This part closes the back of a stepper motor, carries the rear bearing and lets the leads out. Distances run rearward from the stator's rear face, on the shaft axis.
- Stator outline, which the cap continues: two crossed 56.4 × 38 mm rectangles, outer corners rounded to 3 mm and inner ones to 5 mm.
- Stator bore 35 mm; the bearing must be centred on it, as the rotor gap is 0.075 mm.
- Bearing 22 mm across, from 1 to 8 mm, free to slide; 44 N radial.
- Spring washer 21.6 mm across behind it, in a 1.5 mm space, pushing with 32 N.
- Shaft 8 mm thick, ending at 8.9 mm.
- Coil ends, wiring board and leads: an octagon 51.6 mm across flats outside a 37.2 mm circle, up to 8.8 mm; the leads reach 9.6 mm where they enter their bushing.
- Four M3 screws on a 32 × 50 mm rectangle arrive from the front and reach 7.9 mm; 1,000 N each.
- Rubber lead bushing in one side: neck 7 mm wide, inner collar 11 mm wide, both at the stator and narrowing by 3° a side away from it, 10.3 mm long, pushed in from the stator side.
- Depth available: 15 mm. Yearly need: 200,000.

The cap is die-cast in A380 and then turned inside. Its 34.97 mm spigot and its bearing pocket are cut in one chucking, because together they set the rotor's gap.

The pocket's floor lies 9.5 mm from the stator: 1 mm of set-back, 7 mm of bearing and 1.5 mm for the spring washer. Its wall stays cylindrical so that the bearing can slide. A 10 mm hole runs on through the back.

Leads and board reach 8.8 mm, and the leads 9.6 mm at the bushing, so the hollow is 10 mm deep and leaves a 1.5 mm back wall. The whole cap is 11.5 mm deep.

The screws thread straight into the casting, which saves nuts. With 7.9 mm of reach they engage over more than twice their diameter. The holes go right through, for easy tapping.

The T-slot for the bushing opens toward the stator. The die can form it without a slide, and the stator shuts the bushing in.

CAD program (CadQuery, mm):

```python
"""Rear cap."""

from math import radians, tan
import cadquery as cq

FRAME = 56.4
FRONT_L, STACK_L, REAR_L = 10, 34.5, 11.5
LOBE_SPAN, LOBE_R, SCALLOP_R = 38, 3, 5
TIE_X = 32
TIE_Y = 50
SCREW_D = 3
SHAFT_HOLE = 10
STOCK, DRAFT_OUT, DRAFT_IN, CAST_R, EDGE = 0.4, 1.5, 3, 0.8, 0.3
ROOM_FLAT = 26.4
ROOM_R = 1.5
REAR_ROOM = 10
SPIGOT_H, SPIGOT_WALL, SPIGOT_PLAY = 1.3, 1.5, 0.03  # centres each cap in the stator's bore
HUB_TOP, HUB_WALL, LEDGE_D, RELIEF = 1, 1.8, 17, 0.4  # bearing hub
BORE = 35
CORE_L = 13.5
MAGNET_T = 2.5
SPACER_L = 3.5
BEARING_D = 22
BEARING_W = 7
WAVE_GAP = 1.5
NOTCH_W = 7
NOTCH_H = 10.3
COLLAR_W = 11
COLLAR_OUT = 27.2
SPIGOT_D = BORE - SPIGOT_PLAY
ROTOR_L = 2 * CORE_L + MAGNET_T
MIDDLE_AT = FRONT_L + STACK_L / 2
REAR_AT = FRONT_L + STACK_L
ROTOR_AT = MIDDLE_AT - ROTOR_L / 2
REAR_BEARING_AT = ROTOR_AT + ROTOR_L + SPACER_L
REAR_POCKET = REAR_BEARING_AT + BEARING_W + WAVE_GAP - REAR_AT


def slope(angle):
    return tan(radians(angle))


def drafted(sketch, base, end, angle):
    """A prism that has the sketch's size at the height base and narrows toward the height end."""
    return cq.Workplane("XY", origin=(0, 0, base)).placeSketch(sketch).extrude(end - base, taper=angle)


def scalloped():
    """The outline that the stack and both caps share."""
    return (
        cq.Sketch()
        .rect(FRAME, LOBE_SPAN)
        .rect(LOBE_SPAN, FRAME)
        .clean()
        .vertices(">X or <X or >Y or <Y")
        .fillet(LOBE_R)
        .reset()
        .vertices(cq.selectors.BoxSelector((-LOBE_SPAN / 2 - 1, -LOBE_SPAN / 2 - 1, -1),
                                           (LOBE_SPAN / 2 + 1, LOBE_SPAN / 2 + 1, 1)))
        .fillet(SCALLOP_R)
        .reset()
    )


def octagon(flat):
    return cq.Sketch().rect(2 * flat, 2 * flat).rect(2 * flat, 2 * flat, angle=45, mode="i")


def coil_room(depth):
    """The hollow of a cap: an octagon round the spigot ring, and a groove between ring and bearing hub."""
    outside = SPIGOT_D / 2 + STOCK
    inside = SPIGOT_D / 2 - SPIGOT_WALL
    hub = BEARING_D / 2 + HUB_WALL
    ring = cq.Solid.makeCone(outside, outside + (depth + SPIGOT_H) * slope(DRAFT_OUT), depth + SPIGOT_H,
                             pnt=cq.Vector(0, 0, -SPIGOT_H))
    room = (
        drafted(octagon(ROOM_FLAT).vertices().fillet(ROOM_R).reset(), -STOCK, depth, DRAFT_IN)
        .cut(ring)
        .faces(">Z")
        .edges()
        .fillet(CAST_R)
    )
    profile = (
        cq.Sketch()
        .polygon([(0, -SPIGOT_H), (inside, -SPIGOT_H), (inside - (depth + SPIGOT_H) * slope(DRAFT_IN), depth),
                  (hub + (depth - HUB_TOP) * slope(DRAFT_IN), depth), (hub, HUB_TOP), (0, HUB_TOP), (0, -SPIGOT_H)])
        .vertices(">Y")
        .fillet(CAST_R)
        .reset()
    )
    groove = cq.Workplane("XZ").placeSketch(profile).revolve(360, (0, 0, 0), (0, 1, 0))
    return room.union(groove)


def cored_pocket(depth):
    """The bearing pocket as cast, with a relief for the inner ring and the shaft's hole."""
    r, floor = BEARING_D / 2 - STOCK, depth - STOCK
    return (
        cq.Workplane("XZ")
        .polyline([(0, HUB_TOP), (r + STOCK / 4, HUB_TOP),
                   (r + STOCK / 4 - (floor - HUB_TOP) * slope(DRAFT_IN), floor),
                   (LEDGE_D / 2, floor), (LEDGE_D / 2, depth + RELIEF), (SHAFT_HOLE / 2, depth + RELIEF),
                   (SHAFT_HOLE / 2, REAR_L + 1), (0, REAR_L + 1)])
        .close()
        .revolve(360, (0, 0, 0), (0, 1, 0))
    )


def turned_inside(depth):
    """What one chucking takes off a cap: rim, spigot, and the pocket for a 608 bearing."""
    r, s = BEARING_D / 2, SPIGOT_D / 2
    return (
        cq.Workplane("XZ")
        .polyline([(s - EDGE, -SPIGOT_H), (FRAME, -SPIGOT_H), (FRAME, 0), (s + 1, 0), (s + 1, EDGE), (s, EDGE),
                   (s, EDGE - SPIGOT_H)])
        .close()
        .polyline([(0, HUB_TOP), (r + EDGE, HUB_TOP), (r, HUB_TOP + EDGE), (r, depth), (0, depth)])
        .close()
        .revolve(360, (0, 0, 0), (0, 1, 0))
    )


def spigot_ring():
    r = SPIGOT_D / 2 + STOCK
    return cq.Solid.makeCone(r, r + SPIGOT_H * slope(DRAFT_OUT), SPIGOT_H, pnt=cq.Vector(0, 0, -SPIGOT_H))


def lead_notch():
    """The T-slot in the rear cap's wall, open toward the stack."""
    inside, outside = ROOM_FLAT - 2, FRAME / 2 + 1

    def block(start, end, width):
        sketch = cq.Sketch().push([((start + end) / 2, 0)]).rect(end - start, width).reset()
        return drafted(sketch, -STOCK, NOTCH_H, DRAFT_IN)

    return block(inside, COLLAR_OUT, COLLAR_W).union(block(inside + 1, outside, NOTCH_W))


def rear_envelope():
    return drafted(scalloped(), -STOCK, REAR_L, DRAFT_OUT).faces(">Z").edges().fillet(CAST_R)


def rear_casting():
    return (
        rear_envelope()
        .union(spigot_ring())
        .cut(coil_room(REAR_ROOM))
        .cut(cored_pocket(REAR_POCKET))
        .cut(lead_notch())
    )


result = (
    rear_casting()
    .cut(turned_inside(REAR_POCKET))
    .faces(">Z")
    .workplane(origin=(0, 0, 0))
    .rarray(TIE_X, TIE_Y, 2, 2)
    .hole(SCREW_D)  # M3 through
)
```
